Five like openings in a load bank's ends and rear need a weatherproof door leaf. Some doors hang on the left, some on the right. Datum: middle of the opening, on the frame's outer face.

- Opening: 890 wide, 945 high, with 3 mm of gap all round.
- A foam seal, 12 wide, runs round the opening on a lip. Its face lies 18 behind the datum, and the leaf should press it in by 2.
- Hinges are welded on at one upright edge, 310 above and below the middle.
- Two quarter-turn locks with 22 mm barrels, whose cams reach 55 from the axis. They hook behind the lip, which stands 15 into the opening.
- Rain, sun and frequent opening by hand.
- 200 leaves a year, preferably all alike.

To be alike, the leaf must work either way up. So both locks lie 300 mm from mid-height, one above and one below, and a left-hung door is a right-hung one turned over.

The leaf is a shallow pan of 884 x 939 mm in 2 mm mild steel. Its four flanges stiffen the sheet and also do the sealing: they are 20 mm deep, so their edges press 2 mm into the foam. A flat plate would need a separate rim for both jobs.

The lock holes are 22.4 mm, at 384 mm from the middle. The lip's inner edge is at 430 and the cam's tip at 439, which gives 9 mm of hold.

The blank is laser cut and folded. The flanges lap at the corners, and the seams are welded tight from end to end so that no water gets behind the paint.

The leaf has no handle, so once it is ajar, hands take it by its rim. Left as the laser cuts them, the rim's edges are sharp and can cut fingers. Both edges are therefore broken by 0.3 mm, all round, before the leaf is painted.

The model, in FreeCAD:

```python
"""Service door. Hinged at +X."""

import math
import FreeCAD as App
import Part
from FreeCAD import Vector

WIDTH = 2100
SHEET = 2
ROOT_GAP = 0.2  # of a welded corner seam
EDGE_BREAK = 0.3  # of the cut edges that a hand meets
FITTING_Y = 130
BAY_Y = WIDTH / 2 - FITTING_Y
END_TUBE, END_RAIL_H = 60, 40
EAVES = 2060
END_BAY_W = BAY_Y - END_TUBE / 2
END_HATCH_TOP = 1015
GAP, LEAF_D = 3, 20
END_DOOR_FOOT = END_HATCH_TOP + END_TUBE
END_DOOR_H = EAVES - END_RAIL_H - END_DOOR_FOOT
LOCK_X = -384
LOCK_Y = 300
BUTTON_HOLE = 22.4


def mitre(t):
    """How far the bend of a closed corner reaches on past the flat, at each of its angles."""
    return [(angle, (t - ROOT_GAP) * math.sin(math.radians(angle))) for angle in (0, 20, 45, 70, 90)]


def bend_point(x, radius, angle):
    """A point of a bend about the X axis, which starts at the floor and turns up to +Y."""
    a = math.radians(angle)
    return Vector(x, radius * math.sin(a), -radius * math.cos(a))


def flange_blank(r, t, top, length):
    """A bend of outside radius r and the wall that stands on it, centred along X."""
    x = -length / 2
    outer = [bend_point(x, r, angle) for angle in (0, 45, 90)]
    inner = [bend_point(x, r - t, angle) for angle in (90, 45, 0)]
    rim_outer, rim_inner = Vector(x, r, top), Vector(x, r - t, top)
    profile = Part.Wire([
        Part.Arc(*outer).toShape(),
        Part.LineSegment(outer[2], rim_outer).toShape(),
        Part.LineSegment(rim_outer, rim_inner).toShape(),
        Part.LineSegment(rim_inner, inner[0]).toShape(),
        Part.Arc(*inner).toShape(),
        Part.LineSegment(inner[2], outer[0]).toShape(),
    ])
    return Part.Face(profile).extrude(Vector(length, 0, 0))


def tub(w, h, base, rim, t):
    """A pan of the weather skin. Its bends are mitred and its flanges lap, so that each corner shuts on a seam, which is welded tight from end to end and dressed."""
    r = 2 * t
    plate = Part.makeBox(w - 2 * r, h - 2 * r, t, Vector(r - w / 2, r - h / 2, 0))
    flanges = []
    for turn, half, out, lap in ((0, w / 2 - r, h / 2 - r, r), (90, h / 2 - r, w / 2 - r, t - ROOT_GAP)):
        flange = flange_blank(r, t, abs(rim - base) - r, 2 * (half + lap))
        for s in (-1, 1):
            sections = []
            for angle, reach in mitre(t):
                near, far = s * (half + reach), s * (half + reach + 2 * r)
                low, high = r - 1.5 * t, r + 1.5 * t
                corners = [(near, low), (far, low), (far, high), (near, high), (near, low)]
                sections.append(Part.makePolygon([bend_point(x, radius, angle) for x, radius in corners]))
            flange = flange.cut(Part.makeLoft(sections, True, True))
        flange.translate(Vector(0, out, r))
        for side in (0, 180):
            flanges.append(flange.rotated(Vector(0, 0, 0), Vector(0, 0, 1), turn + side))
    pan = plate.multiFuse(flanges)
    floor = App.Placement(Vector(0, 0, base), App.Rotation(Vector(1, 0, 0), 180 if rim < base else 0))
    return pan.transformed(floor.toMatrix())


door = tub(END_BAY_W - 2 * GAP, END_DOOR_H - 2 * GAP, 0, -LEAF_D, SHEET)
for s in (-1, 1):
    door = door.cut(Part.makeCylinder(BUTTON_HOLE / 2, SHEET, Vector(LOCK_X, s * LOCK_Y, -SHEET)))

rim = [edge for edge in door.Edges if abs(edge.CenterOfMass.z + LEAF_D) < 0.01]
door = door.makeChamfer(EDGE_BREAK, rim)  # the leaf is pulled open by its rim

result = door
Part.show(result)
```
